This disc decides when a pool floor cleaner turns. It revolves about once a minute; a sprung roller follows its edge, and whenever the roller moves inward, one wheel runs backward.

Take the disc's axis, and its inner face as z = 0. The roller is 10 mm across and 6 mm wide, from z = 3.2. For straight running its centre stays 37 mm from the axis. A turn needs at least 5.0 mm of inward travel, after which the roller's arm meets its own stop. Springs press the roller with 14 N outside and about 9 N inside. We want two turns of unlike length per revolution, so that the path does not repeat.

The disc runs on a fixed 6 mm shaft. A 12-tooth, module 1 pinion with a pressure angle of 25° drives it, reaching from z = −6.45 almost to 0. A wall stands at z = 19.6; the radial room is 34 mm from z = −1 to 9, but only 21 mm farther out and 13 mm on the pinion's side. It must also survive being turned backward. Wet, no grease; 150,000 a year.

The straight-running arc has a radius of 32 mm, which puts the roller's centre at 37. Two dips, 5.5 mm deep, make the turns. Their bottoms span 4.5° and 2°, so the turns differ, and they lie 133° apart one way and 227° the other.

Both flanks of a dip are alike and span 15°, so the roller climbs out in either direction. The steepest pressure angle is about 38°, which costs 14 × 36 × tan 38° = 0.4 N m. Steeper flanks would cost more. In the narrower dip the roller rests on both flanks after 5.1 mm, just past the 5.0 mm needed.

Acetal suits the slow, wet sliding. The 8 mm wide disc is hollowed to 2.5 mm walls. A toothed socket, 5.8 mm deep, slips over the driving pinion, and a hub reaches to z = 19.2, 0.4 mm from the wall, to keep the disc from moving along the shaft.

CAD program (build123d, mm):

```python
"""Cam."""

import math
from functools import cache
from build123d import *

WALL = 2.5
DRAFT = 0.6  # on ribs, posts and bores
LEAN = math.tan(math.radians(DRAFT))
MODULE, PRESSURE, BACKLASH = 1, 25, 0.2
PINION_Z = 12
BORE_D = 6.2
STACK_X = -24.8
STACK_STEP = 5.75
STACK_GEARS = 6
CAM_X, CAM_WIDTH, CAM_R, CAM_DIP = -65, 8, 32, 5.5
CAM_FLANK = 15  # degrees, alike on both sides of a dip, so that the wheels can be turned backward by hand
CAM_DIPS = [(159, 4.5), (292, 2)]  # angle from the roller, dwell: they turn the cleaner by about 160 and 130 degrees
SEAT_WALL = 3.4
SIDE_X = 88


def polar(radius, degrees):
    return radius * math.cos(math.radians(degrees)), radius * math.sin(math.radians(degrees))


def rod(d, start, end):
    way = Vector(end) - Vector(start)
    return Solid.make_cylinder(d / 2, way.length, Plane(start, z_dir=way))


def post(at, d, root, tip, lean=LEAN):
    """An upright round that has this diameter at its tip and grows toward its root."""
    height = abs(tip - root)
    return Solid.make_cone(d / 2 + height * lean, d / 2, height, Plane((*at, root), x_dir=(1, 0, 0), z_dir=(0, 0, tip - root)))


def gear_face(teeth, tip=1.0, root=1.25, thinner=BACKLASH / 2):
    """A spur gear's outline, with a tooth on +x; tip and root are in modules from the pitch circle."""
    pitch, angle = MODULE * teeth / 2, math.radians(PRESSURE)
    base, low, high = pitch * math.cos(angle), pitch - root * MODULE, pitch + tip * MODULE

    def half_tooth(r):
        slope = math.acos(min(base / r, 1))
        return math.degrees((math.pi * MODULE / 2 - thinner) / (2 * pitch) + math.tan(angle) - angle - math.tan(slope) + slope)

    flank, edges, step = [max(low, base), pitch, high], [], 360 / teeth
    for k in range(teeth):
        rise, fall = ([polar(r, k * step + way * half_tooth(r)) for r in flank] for way in (-1, 1))
        edges += [Edge.make_three_point_arc(*rise), Edge.make_line(rise[2], fall[2]), Edge.make_three_point_arc(*fall[::-1])]
        gap = [polar(low, k * step + half_tooth(low)), polar(low, (k + 1) * step - half_tooth(low))]
        if low < base:
            gap = [fall[0], *gap, polar(base, (k + 1) * step - half_tooth(base))]
        edges += [Edge.make_line(a, b) for a, b in zip(gap, gap[1:])]
    return Face(Wire(edges))


def toothed(teeth, start, end, **form):
    return Solid.extrude(gear_face(teeth, **form).moved(Location((0, 0, start))), (0, 0, end - start))


def cam_face():
    """The cam's outline: high arcs for running ahead, a dip for each turn. The roller stands on +x."""
    edges, ends = [], []
    for middle, dwell in CAM_DIPS:
        angles = [middle - dwell / 2 - CAM_FLANK, middle - dwell / 2, middle + dwell / 2, middle + dwell / 2 + CAM_FLANK]
        corners = [polar(CAM_R - CAM_DIP * (k in (1, 2)), a) for k, a in enumerate(angles)]
        edges += [Edge.make_line(*corners[:2]), Edge.make_three_point_arc(corners[1], polar(CAM_R - CAM_DIP, middle), corners[2]), Edge.make_line(*corners[2:])]
        ends.append((angles[0], angles[-1]))
    for (_, start), (end, _) in zip(ends, ends[1:] + ends[:1]):
        end += 360 * (end < start)
        edges.append(Edge.make_three_point_arc(*(polar(CAM_R, a) for a in (start, (start + end) / 2, end))))
    return Face(Wire(edges))


CAM_SOCKET = CAM_X - (STACK_X - STACK_STEP * STACK_GEARS + 0.1)  # below z = 0
CAM_BEARING = 14


@cache
def make_cam():
    """z runs outward from the cam's inner face. Its toothed socket sits on the last steering gear's pinion."""
    with BuildPart() as cam:
        add(Solid.extrude(cam_face(), (0, 0, CAM_WIDTH)))
        add(Solid.extrude(Face(cam_face().outer_wire().offset_2d(-WALL)).moved(Location((0, 0, WALL))), (0, 0, CAM_WIDTH)), mode=Mode.SUBTRACT)
        add([post((0, 0), 17.6, 0, CAM_SOCKET), post((0, 0), 10, WALL, SIDE_X - SEAT_WALL + CAM_X - 0.4)])
        add(toothed(PINION_Z, CAM_SOCKET - 1, 0, tip=1.1, root=1.15, thinner=0), mode=Mode.SUBTRACT)
        add([rod(BORE_D, (0, 0, -10), (0, 0, 30)), post((0, 0), BORE_D, 30, CAM_BEARING)], mode=Mode.SUBTRACT)
    return cam.part


result = make_cam()
```
